Under our conveyor's discharge, the belt comes off the drive pulley and runs onto a snub roller. Fingers must be kept out of the place where they meet. Places are x/y from the snub's axis, x along the belt toward the pulley, y toward the belt.

- Snub: 63.5 mm in diameter.
- Belt: 406.4 mm wide and 3 mm thick, its near face at y = 31.75 mm.
- Drive pulley: 139.7 mm in diameter, 457 mm long, axis at 50/104.6 mm. Its radius falls by 1 mm over each outer third.
- Gaps to snub, belt and pulley may be 6.35 mm at most, also beside the belt. A belt that strays must still pass there with its 3.9 mm thick joint.
- Two end tabs, 475.8 mm apart, carry the guard. They shift with the snub when the belt is tracked.
- 300 a year, for indoor use.

Two gaps have to be closed, one to the belt and one to the snub, so the guard is an angle with a leg for each. It is 2.66 mm S235, laser-cut, bent and powder coated, and 475.8 mm long to fit between the tabs.

- **Leg toward the belt:** it stands square to the belt, close to where the belt leaves the pulley, and ends at y = 29.75 mm, 2 mm from the belt.
- **Leg toward the snub:** 16.75 mm long, level with the snub's axis, and ending 3.5 mm from the roller.
- **Raised ends:** beside the belt there is only the bare pulley, and a straight edge would leave about 5.9 mm. That is less than 0.5 mm under the limit, at a gap that is always open. The edge therefore steps up by 1.5 mm, which brings the gap to 4.4 to 4.5 mm at mid-travel. It goes no closer, so that the 3.9 mm joint of a strayed belt still passes. The step rises at 45 degrees, so that the belt's edge has no square corner to catch on.
- **Height of the low edge:** a belt that strays by more than about 4 mm uncovers the pulley above the low edge on its other side. An edge 3.5 mm from the belt would leave 7.2 to 7.3 mm there, up to 1 mm over the limit. At 2 mm from the belt it leaves 5.7 to 5.8 mm to the bare pulley at mid-travel, and the 3.9 mm joint still passes with 1.1 mm to spare.

The part in FreeCAD (millimetres):

```python
"""Snub guard. Fills the nip where the return run meets the snub: one leg stands square to the belt, the other to the roller.
Beside the belt the first steps up to the bare ends of the drive pulley.
The origin lies on the angle's heel, at 52/-1.33 from the snub's axis. Here x runs toward the belt (the brief's y), y across the belt,
and z toward the snub (against the brief's x)."""

import FreeCAD as App
import Part
from FreeCAD import Vector
import math

GA12 = 2.66
GA10 = 3.42
NIP_GAP = 3.5  # from the guard to the snub
BELT_GAP = 2  # from its low edge to the belt: at mid-travel 5.8 at most from the pulley that a strayed belt uncovers, and the joint still passes
SIDES = -1, 1
HALF = 241.3  # 19 in between frames
BELT_WIDTH, BELT = 406.4, 3
SNUB_D = 63.5
SNUB_GUARD_HEEL, SNUB_GUARD_TOP = (52, -GA12 / 2), SNUB_D / 2 - BELT_GAP
SNUB_GUARD_ENDS = SNUB_GUARD_TOP + 1.5  # its edge beside the belt: at mid-travel 4.5 at most from the crowned pulley, which still passes a strayed belt's joint


def formed_angle(length, width, reach):
    """A 12 gauge angle, its heel along y."""
    t = GA12

    def point(x, z):
        return Vector(x, -length / 2, z)

    def bend(r):
        """The middle of a bend's arc of radius r."""
        return point(2 * t - r * math.sqrt(0.5), 2 * t - r * math.sqrt(0.5))

    profile = Part.Wire([
        Part.Arc(point(2 * t, 0), bend(2 * t), point(0, 2 * t)).toShape(),
        Part.makeLine(point(0, 2 * t), point(0, reach)),
        Part.makeLine(point(0, reach), point(t, reach)),
        Part.makeLine(point(t, reach), point(t, 2 * t)),
        Part.Arc(point(t, 2 * t), bend(t), point(2 * t, t)).toShape(),
        Part.makeLine(point(2 * t, t), point(width, t)),
        Part.makeLine(point(width, t), point(width, 0)),
        Part.makeLine(point(width, 0), point(2 * t, 0)),
    ])
    return Part.Face(profile).extrude(Vector(0, length, 0))


low, high = (top - SNUB_GUARD_HEEL[1] for top in (SNUB_GUARD_TOP, SNUB_GUARD_ENDS))
edge, end = BELT_WIDTH / 2 + BELT, HALF - GA10  # from where to where the ends are raised
guard = formed_angle(2 * end, low, SNUB_GUARD_HEEL[0] - SNUB_D / 2 - NIP_GAP)
steps = []
for s in SIDES:
    corners = [(low, s * (edge + low - high)), (high, s * edge), (high, s * end), (low, s * end)]
    outline = Part.makePolygon([Vector(x, y, 0) for x, y in corners + corners[:1]])
    steps.append(Part.Face(outline).extrude(Vector(0, 0, GA12)))

result = guard.multiFuse(steps).removeSplitter()
Part.show(result)
```
